The left shin of our exoskeleton has an outer cover that stops short of the wearer's side. This piece closes that side, so his calf can't touch screws or plate edges.

Datum: the knee axis in the leg's middle plane, x forward, z up, depth measured toward the wearer. The outer cover ends at depth 50. Seen from the side its corners (x, z) are (-22, -32), (-33, -168), (-9, -208), (48, -277), (70, -277), (87, -225), (73, -118) and (48, -32). The shank plate's face is at depth 44, with M4 threads at (17, -95) and (17, -215). A screw head on it, 14 mm across and 4.4 mm high, sits at (-25, -161). The knee's lock nut, 28 mm across, sits on the axis. Round (-34, -59) the plate has an ear of 15 mm radius, whose pin and clip stand out to depth 48. His leg begins at depth 70.

It will be taken off whenever we change a cable. Three a year.

The liner is a shallow dish that carries on the outer cover's outline. It is sintered in PA12, because a mould for three a year makes no sense, and painted.

It runs from depth 50.3 to 62. That leaves a 0.3 mm seam to the outer cover and 8 mm to the wearer's leg. The 2 mm wall gives 16 mm of room over the shank plate. Edges are rounded at 5 mm, since his calf may rub there. The outer cover has an arch of 36 mm radius at the knee. Here it would cut through that rounding and leave a sharp rim 34 mm wide toward his leg, so it stops at the seam.

Along the rear the edge stops at depth 51, 2.6 mm above the screw head that lies under it. At the knee the top wall runs straight across, 18 mm clear of the lock nut.

The plate's ear juts out 25 mm behind the rear edge, where his calf could reach it and the pin's clip. A 2 mm flap covers it, at depth 51 to 53 and back to x = -52. It runs from z = -33, just under the liner's top, to -98, because the ear's flanks jut out too, down to z = -94. It passes 3 mm above the pin, and its edges toward his leg are rounded at 1 mm.

Two wells go down to the plate for M4 screws, each with a 3 mm floor. The screws are reached from the wearer's side, so the liner comes off without touching the outer cover.

The model, in CadQuery:

```python
"""Left shin liner. The origin is on the knee axis; y points away from the wearer, so a depth in the text is -y here."""

import cadquery as cq

CLEAR = {2.5: 2.7, 3: 3.4, 4: 4.5, 5: 5.5, 6: 6.6, 8: 9, 10: 11}
LARGE = dict(wide=54, cheek=16)
PROUD = 1
FORK = LARGE["wide"] / 2 + PROUD
CHEEK = LARGE["cheek"]
SHIN_COVER_SCREWS = [(17, -95), (17, -215)]
WALL = 2
SEAM = 0.3
LIP = 50
WELL_FLOOR = 3
SHIN_COVER = dict(y=(-62, 62), radius=5, side=[(-22, -32), (-33, -168), (-9, -208), (48, -277), (70, -277), (87, -225), (73, -118), (48, -32)])
# It covers the plate's ear; the cut that sets the liner's rear edge leaves it 2 mm thick
KNEE_FLAP = dict(y=(-53, -45), radius=1, side=[(-10, -33), (-44, -33), (-52, -54), (-52, -74), (-36, -98), (-10, -98)])


def faceted(y, radius, side, wall=0):
    """A body of flat facets with rounded edges, from its side outline; with wall, the room inside it."""
    core = (
        cq.Workplane("XZ", origin=(0, y[1] - radius, 0))
        .polyline(side)
        .close()
        .offset2D(-radius)
        .extrude(y[1] - y[0] - 2 * radius)
    )
    hollow = core.solids().val().shell([], radius - wall)
    skin = max(hollow.Shells(), key=lambda s: s.Area())
    return cq.Workplane(obj=cq.Solid.makeSolid(skin))


def screw_wells(liner, screws, seat, outside):
    """Bosses from a cover's wall down to the frame, each with a well for an M4 screw."""
    return (
        liner.copyWorkplane(cq.Workplane("XZ", origin=(0, -seat, 0)))
        .pushPoints(screws)
        .circle(6.5)
        .extrude(outside - 1 - seat)
        .copyWorkplane(cq.Workplane("XZ", origin=(0, -outside, 0)))
        .pushPoints(screws)
        .cboreHole(CLEAR[4], 8.5, outside - seat - WELL_FLOOR)
    )


def make_left_shin_liner():
    rear = (
        cq.Workplane("XZ")
        .polyline([(-60, -10), (-60, -290), (42, -290), (34, -10)])
        .close()
        .extrude(LIP + 1)
    )
    slab = cq.Workplane("XZ", origin=(0, -LIP - SEAM, 0)).rect(1800, 1800).extrude(50)
    liner = (
        faceted(**SHIN_COVER)
        .union(faceted(**KNEE_FLAP))
        .cut(faceted(**SHIN_COVER, wall=WALL))
        .cut(rear)
        .intersect(slab)
    )
    return screw_wells(liner, SHIN_COVER_SCREWS, FORK + CHEEK, -SHIN_COVER["y"][0])


result = make_left_shin_liner()
```
